Insulation is needed between the top of a 4 °C liner and an outer skin at up to 25 °C, 19 mm above it. The space is 191 mm wide and runs from 10 to 315 mm behind the skin's front edge. Two 12.7 mm square bars run through its whole length, centred 67.35 mm either side of the middle, with their undersides 14 mm below the skin. Beside each bar, towards the middle, sits a clamp 22 mm wide with its underside level with the bar's. It ends 75.5 mm back, and its screw heads reach to 35 mm from the middle. A plastic rim stands 3 mm above the liner at the back, and the insulation may be pressed over it. Damp air must not reach the cold metal. The yearly number is 300.

Closed-cell board bonded to the liner both insulates and keeps damp air off it. The bars and clamps need pockets that stop part-way down, which a cutting die can't make, so this piece is routed.

The blank is 189 x 305 x 19 mm and fills the space. All pockets are 14 mm deep, so one cutter at one depth makes them. Each bar's groove is 15 mm wide, which leaves about 1.1 mm a side. It widens at the front to 34 mm from the middle, to clear the screw heads by 1 mm, and runs 6 mm past the clamp's end. Inside corners have a radius of 6.35 mm, to suit a 12.7 mm cutter.

Under the pockets 5 mm of foam remains, over about a fifth of the area. That is the weak place of the roof, but it keeps the metal above from touching the liner.

The part in FreeCAD (millimetres):

```python
"""Roof foam. It is pressed over the back's rim, and is drawn flat"""

import FreeCAD as App
import Part
from FreeCAD import Vector

SIDES = (-1, 1)
T = 1.52  # all aluminium sheet, and its inside bend radius
BEND = 2 * T
WIDTH, HEIGHT, DEPTH = 194, 227, 330
INSIDE_X, INSIDE_Z = WIDTH / 2 - T, HEIGHT - T
WINDOW_Y = (3.5, 81.5)
BULKHEAD_Y = 315
ROOF_FOAM = 19
FRAME_BACK = 10
CLAMP_X = 50
CLAMP_W = 22
CLAMP_Z = 211.5
BAR = 12.7
BAR_X = CLAMP_X + (CLAMP_W + BAR) / 2


def rounded(x0, y0, x1, y1, radius, z, height):
    """A block with round upright corners, by its edges, up from the level z."""
    corner = Vector(min(x0, x1), min(y0, y1), z)
    block = Part.makeBox(abs(x1 - x0), abs(y1 - y0), height, corner)
    upright = [e for e in block.Edges if e.BoundBox.ZLength > height / 2]
    return block.makeFillet(radius, upright)


def sink(shape, pocket, radius, z, depth):
    """Cuts a pocket down from the level z."""
    return shape.cut(rounded(*pocket, radius, z - depth, depth)).removeSplitter()


ROOF = (BEND - INSIDE_X - 2, FRAME_BACK, INSIDE_X - BEND + 2, BULKHEAD_Y, 2)
ROOF_POCKETS = [(s * BAR_X - 7.5, 0, s * BAR_X + 7.5, DEPTH) for s in SIDES]
ROOF_POCKETS += [(s * (CLAMP_X - 16), 0, s * (BAR_X + 7.5), WINDOW_Y[1]) for s in SIDES]
ROOF_DEEP, ROOF_R = INSIDE_Z - CLAMP_Z, 6.35

foam = rounded(*ROOF, 0, ROOF_FOAM)
for pocket in ROOF_POCKETS:
    foam = sink(foam, pocket, ROOF_R, ROOF_FOAM, ROOF_DEEP)

result = foam
Part.show(result)
```
